The housing of a robot's large servo motor ties all its parts into line; two per robot make 800 a year. Distances run back from its front end, where a flange with a 115.02 mm spigot takes four M5 screws at 64 mm radius. A stator of 115 mm diameter lies at 11 to 61 mm, a steel bearing shield of 116.09 mm at 97.5 to 114.5 mm, and a brake of 102 mm at 114.5 to 159.5 mm. An encoder cap closes the rear with four M5 screws, also at 64 mm radius. A power socket needs a flat side with a 16 mm opening at 79 mm and four M3 threads on a 20 mm square. The brake puts 16 N m into the shield, the housing reaches 100 °C, and an earth terminal is required under the cap.

The parts inside are round, while the screws and socket want corners and flats. An eight-sided tube, 130 mm across its flats, gives both: M5 threads lie in the thick corners, and the socket sits on a flat. One hollow extrusion, sawn slightly long, needs only facing to 162 mm, boring, drilling, tapping and a small milled pocket.

The bore steps up toward the rear, 115.05, 116 and 117 mm, so stator and shield each pass freely to their own seats. The stator is bonded in 0.05 mm of play. No hole goes through the wall over it; the cable port lies behind it.

The shield is shrunk in with 0.09 mm of interference. Aluminium outgrows steel by about 0.0013 mm per degree at this size, so the grip is gone some 70 °C above room temperature. Two 3 mm cross pins then hold the brake torque, with 16 / (2 × 0.058) = 138 N each. The earth screw is sunk into a free rear corner, beneath the cap.

The model, in CadQuery:

```python
"""Large motor frame. Its axis is z, pointing forward; z = 0 is the front face of the motor's flange, so the frame runs from its front end at z = -20 back to z = -182."""

import math
import cadquery as cq

LEAD_IN = 0.5
PITCH = {3: 0.5, 4: 0.7, 5: 0.8}
BRAKE_ROOM = 2.5
SHIELD_PIN = (3, 12)  # two hold the shield when its frame is hot
STATOR_PLAY = 0.05  # for epoxy: the stator is bonded into its frame, and cured hot
EARTH_CORNER, EARTH_LUG_TURN = -22.5, 105  # seen from behind: the frame's corner that has the earth screw, and the way that its lug points
LUG_THICK = 0.8

side, length, flange = 130, 182, 20
ring_r, ring_screw = 64, 5
stator, stack, winding = 115, 50, 10
brake_long, shield_thick = 45, 17
port, socket_screw = 16, 3
earth_d, earth_head = 4, 7

# Heights along a motor's axis.
stack_end = -flange - winding - 1 - stack
brake = -length + brake_long + BRAKE_ROOM
shield = brake + shield_thick
power = (stack_end + shield) / 2


def polar(radius, angle):
    return (radius * math.cos(math.radians(angle)), radius * math.sin(math.radians(angle)))


def circle_of(pcd, count, first=0):
    return [polar(pcd / 2, first + 360 * k / count) for k in range(count)]


def tapped(on, spots, d, depth):
    """Blind threaded holes, with the hole that is drilled first."""
    core, end = d - PITCH[d], depth + 2 * PITCH[d]
    tool = (
        cq.Workplane("XZ")
        .polyline([(0, 0), (d / 2, 0), (d / 2, -depth), (core / 2, -depth), (core / 2, -end), (0, -end - 0.18 * core)])
        .close()
        .revolve(360, (0, 0, 0), (0, 1, 0))
        .val()
    )
    return cq.Workplane(on).pushPoints(spots).eachpoint(lambda loc: tool.moved(loc), True)


front = cq.Plane(origin=(0, 0, -flange), xDir=(1, 0, 0), normal=(0, 0, 1))
rear = cq.Plane(origin=(0, 0, -length), xDir=(1, 0, 0), normal=(0, 0, -1))
ring_spots = circle_of(2 * ring_r, 4, 22.5)

# frame blank
frame = (
    cq.Workplane("XY", origin=(0, 0, -length))
    .polyline(circle_of(side / math.cos(math.pi / 8), 8, 22.5))
    .close()
    .extrude(length - flange)
    .edges("|Z")
    .fillet(3)
)

# the bore's edges are chamfered, and its small steps are ramps
brake_r, shield_r, stator_r = (stator + 2) / 2, (stator + 1) / 2, (stator + STATOR_PLAY) / 2
bore = (
    cq.Workplane("XZ")
    .polyline([
        (0, -length),
        (brake_r + LEAD_IN, -length),
        (brake_r, -length + LEAD_IN),
        (brake_r, brake),
        (shield_r, brake + 1),
        (shield_r, shield),
        (stator_r, shield + 1),
        (stator_r, -flange - LEAD_IN),
        (stator_r + LEAD_IN, -flange),
        (0, -flange),
    ])
    .close()
    .revolve(360, (0, 0, 0), (0, 1, 0))
)
frame = frame.cut(bore)

# frame screws and cap screws
frame = frame.cut(tapped(front, ring_spots, ring_screw, 12))
frame = frame.cut(tapped(rear, ring_spots, ring_screw, 10))

# earth pocket: round the screw's head, and on along its lug into the bore
earth_deep = earth_d + LUG_THICK + 0.5
earth_spot = polar(ring_r - 0.5, EARTH_CORNER)
x, y = polar(earth_head, EARTH_LUG_TURN)
earth_pocket = (
    cq.Workplane(rear)
    .center(earth_spot[0] + x / 2, earth_spot[1] + y / 2)
    .rect(earth_head + 1 + abs(x), earth_head + 1 + abs(y))
    .extrude(-earth_deep)
    .edges("|Z")
    .fillet((earth_head + 1) / 2)
)
frame = frame.cut(earth_pocket)

# the frame's own earth terminal, sunk in its rear face under the cap
earth_face = cq.Plane(origin=(0, 0, earth_deep - length), xDir=(1, 0, 0), normal=(0, 0, -1))
frame = frame.cut(tapped(earth_face, [earth_spot], earth_d, 9))

# lead port and socket screws
wall = (side - stator) / 2 + 2
socket_face = cq.Plane(origin=(side / 2, 0, power), xDir=(0, 0, 1), normal=(1, 0, 0))
frame = frame.cut(cq.Workplane(socket_face).circle(port / 2).extrude(-wall))
frame = frame.cut(cq.Workplane(socket_face).rarray(20, 20, 2, 2).circle(socket_screw / 2).extrude(-wall))

# shield pins, through two flats of the frame
pins = cq.Workplane("XZ", origin=(0, 0, brake + shield_thick / 2)).circle(SHIELD_PIN[0] / 2).extrude(side, both=True)
frame = frame.cut(pins)

result = frame
```
